On each side of a sensor helmet, one part joins jaw pivot, ear plate and cheek sensor to the shell. Positions are (forward, up) in mm from the jaw pivot.

- Shell: M4 screws at (9.5, 41), (38, 41), (23, −8), through 16 mm spacers into printed bosses.
- Pivot housing on the inner face: M2 screws at (0, ±8.5). Its pin and an 11 mm clip must pass through.
- Ear plate, outside: posts with 5.4 mm barrels at (−14, 25) and (−14, −53).
- Jaw stop, inside: a 5.4 mm post at (−1.6, −22.9), loaded with 75 N, 11 mm from the inner face.
- Jaw spring, inside: a 4.2 mm post at (42.5, 28), pulled with up to 12 N.
- Cheek sensor: a 5 mm stud at (34, 24).
- Leads: a grommet for an 11 mm hole at (7.5, 23).

Sweat reaches it. Twenty a year, ten for each side.

Every interface lies in one plane, so a flat plate does the job. All its holes go straight through, so the same plate turned over serves the other side of the head.

It is laser cut from 1.52 mm 5052-H32. The posts are clinched in, which needs sheet softer than the posts, and this temper is soft enough. Their holes match the barrels, 5.4 and 4.2 mm, and are drilled in a jig. The stop's load puts 75 N × 11 mm = 0.83 N m into its clinched joint, which must be tested.

The outline steps round the fixings, 75 mm long and 109 mm high, with 3 mm corners. A narrow leg runs down to the lower ear post. The pivot hole is 11.6 mm, so the 11 mm clip passes. The M4 holes are 4.8 mm, to suit printed bosses. A 9 × 62 mm slot lies between the ear posts. The plate is anodised black against sweat.

The part in CadQuery (millimetres):

```python
"""Temple plate. x runs forward and z up, drawn as the sketch's x and y; the jaw pivot is at (-8, -54), not at the origin."""

import math
import cadquery as cq

SHEET = 1.52
EAR_STANDOFF_D = 5.4
TEMPLE_OUTLINE = [(-6, -5), (41, -5), (41, -34), (34, -84), (-10, -84), (-10, -114), (-34, -114), (-34, -22), (-6, -22)]
TEMPLE_SCREWS = [(1.5, -13), (30, -13), (15, -62)]
EAR_X = -22
EAR_SCREW_Z = (-29, -107)
PIVOT = (-8, -54)
STOP_R, STOP_ANGLE = 23, 266  # the stop pin about the pivot
STOP_PIN_D = 5.4
STANDOFF_D = 4.2
TEMPLE_WINDOW = (-22, -68, 9, 62)  # x, z, width, height
LEAD_HOLE = (-0.5, -31)
LEAD_HOLE_D = 11
JAW_SPRING_X = 34.5
JAW_SPRING_Z = (-26, -101)
PIVOT_PCD = 17
PIVOT_HOLE = 11.6
STUD_SLOT = 5.2
CLEAR = {2: 2.2, 3: 3.4, 4: 4.8}  # holes for screws; wide for M4, which go into the printed shell


def sin(degrees):
    return math.sin(math.radians(degrees))


def cos(degrees):
    return math.cos(math.radians(degrees))


def about_pivot(radius, angle):
    return PIVOT[0] + radius * cos(angle), PIVOT[1] + radius * sin(angle)


CHEEK_WEDGE = (26, -30)  # x and z on the temple plate
STOP_AT = about_pivot(STOP_R, STOP_ANGLE)
PIVOT_SCREWS = [about_pivot(PIVOT_PCD / 2, angle) for angle in (90, 270)]
SPRING_POST_AT = (JAW_SPRING_X, JAW_SPRING_Z[0])
EAR_SCREWS = [(EAR_X, z) for z in EAR_SCREW_Z]
CLINCHED = [(EAR_STANDOFF_D, EAR_SCREWS), (STOP_PIN_D, [STOP_AT]), (STANDOFF_D, [SPRING_POST_AT])]

plate = (
    cq.Workplane("XY")
    .polyline(TEMPLE_OUTLINE)
    .close()
    .extrude(SHEET)
    .edges("|Z")
    .fillet(3)
    .faces(">Z")
    .workplane(origin=(0, 0, 0))
    .pushPoints([TEMPLE_WINDOW[:2]])
    .slot2D(TEMPLE_WINDOW[3], TEMPLE_WINDOW[2], 90)
    .cutThruAll()
)
for d, spots in ((CLEAR[4], TEMPLE_SCREWS), *CLINCHED, (PIVOT_HOLE, [PIVOT]), (CLEAR[2], PIVOT_SCREWS), (STUD_SLOT, [CHEEK_WEDGE]), (LEAD_HOLE_D, [LEAD_HOLE])):
    plate = plate.faces(">Z").workplane(origin=(0, 0, 0)).pushPoints(spots).hole(d)

result = plate
```
